- Takes the torque of a gearhead's last three planets out to a pinion.
- Datum: the inner face of the output bush; positive towards the pinion.
- Bush: sintered bronze, 6.35 mm bore, from 0 to 12.7 mm. Its bore can close by 0.03 mm when pressed in.
- Pinion: 6.32 mm bore, from 13.4 to 25.9 mm, with a 2 mm cross pin at 23.15 mm.
- Planets: on three 3.00 mm hardened pins, 6.6 mm from the axis and 120 degrees apart. Their faces lie at -2.7 mm.
- Room inside the gearhead: 20.8 mm across.
- Load: 2.1 N m either way, and 230 N sideways from the pinion's teeth at 16.9 mm.
- Greased; about 10 rpm.
- 300 a year.

Shaft and planet carrier are one piece, so no joint has to pass 2.1 N m between them. The carrier plate is 20.2 mm across and 2.5 mm thick, which leaves 0.1 mm on each side between bush and planets.

The journal is 6.28 mm: 0.07 mm under the bush, of which 0.04 mm remains if the bore closes fully. It runs on at that size through the pinion and ends flush with it, 28.5 mm overall.

The weakest place in torsion is the cross hole, at about 59 MPa nominal. At the bush's edge, 230 N with 4.2 mm of overhang bends the shaft to 40 MPa. Both are low for 42CrMo4.

Journal and plate are turned in one chucking. The pin holes are reamed to 2.98 mm about the journal, so that the planets share the load.

CAD program (CadQuery, mm):

```python
"""Output shaft. The last carrier and the gearhead's shaft in one.

Its origin is the plate's face toward the planets, at -2.6 mm from the bush's inner face; z points to the pinion.
"""

import cadquery as cq

LEAD_IN = 0.3
RUNNING = 0.04  # left round a shaft that turns in a bush
CLOSURE = 0.03  # the most that a bush's bore closes as it is pressed in; it comes off the shaft as well
PIN_PRESS = 0.02
END_PLAY = 0.1  # between turned faces
FLOAT = 0.4  # where sheet or drilled holes are in the stack
BUSH_FLANGE_T = 1.2
HOUSING_BACK = 9.2
GEAR_W = 6
GEAR_Z = -HOUSING_BACK - BUSH_FLANGE_T - FLOAT - GEAR_W
PINION_W = 7
PINION_HUB_L = 5.5
PINION_PIN_D = 2
PINION_Z = GEAR_Z - (PINION_W - GEAR_W) / 2
ROCKER_FRONT, ROCKER_T = -18.5, 6
ROCKER_BACK = ROCKER_FRONT - ROCKER_T
FINE_MODULE = 0.4
SUN_TEETH = 12
PLANET_TEETH = 21
STAGES = 4
THIRDS = (0, 120, 240)
ORBIT_R = FINE_MODULE * (SUN_TEETH + PLANET_TEETH) / 2
PLANET_W = 4
PLANET_PIN_D = 3
CARRIER_D = 20.2
CARRIER_T = 2.5
STAGE_PITCH = PLANET_W + CARRIER_T + 2 * END_PLAY
SPIGOT_L = 2
WEAR_T = 0.3
FIRST_STAGE_Z = SPIGOT_L + WEAR_T + END_PLAY  # from the ring's rear face
RING_L = FIRST_STAGE_Z + STAGES * STAGE_PITCH + BUSH_FLANGE_T + SPIGOT_L
NOSE_L = 3
RING_Z = ROCKER_BACK - NOSE_L - RING_L
OUTPUT_D = 6.35
OUTPUT_Z = RING_Z + FIRST_STAGE_Z + STAGES * STAGE_PITCH - CARRIER_T - END_PLAY
OUTPUT_L = PINION_Z + PINION_W + PINION_HUB_L - OUTPUT_Z

journal = (OUTPUT_D - CLOSURE - RUNNING) / 2
shaft = (
    cq.Workplane("XY")
    .circle(CARRIER_D / 2)
    .extrude(CARRIER_T)
    .faces(">Z")
    .edges()
    .chamfer(LEAD_IN)
    .faces(">Z")
    .workplane()
    .circle(journal)
    .extrude(OUTPUT_L - CARRIER_T)
    .faces(">Z")
    .edges()
    .chamfer(LEAD_IN)
)
shaft = (
    shaft.copyWorkplane(cq.Workplane("XY"))
    .polarArray(ORBIT_R, 0, 360, len(THIRDS))
    .circle((PLANET_PIN_D - PIN_PRESS) / 2)
    .extrude(CARRIER_T, combine="cut")
)
shaft = (
    shaft.copyWorkplane(cq.Workplane("YZ", origin=(0, 0, OUTPUT_L - PINION_HUB_L / 2)))
    .circle(PINION_PIN_D / 2)
    .extrude(OUTPUT_D, both=True, combine="cut")
)

result = shaft
```
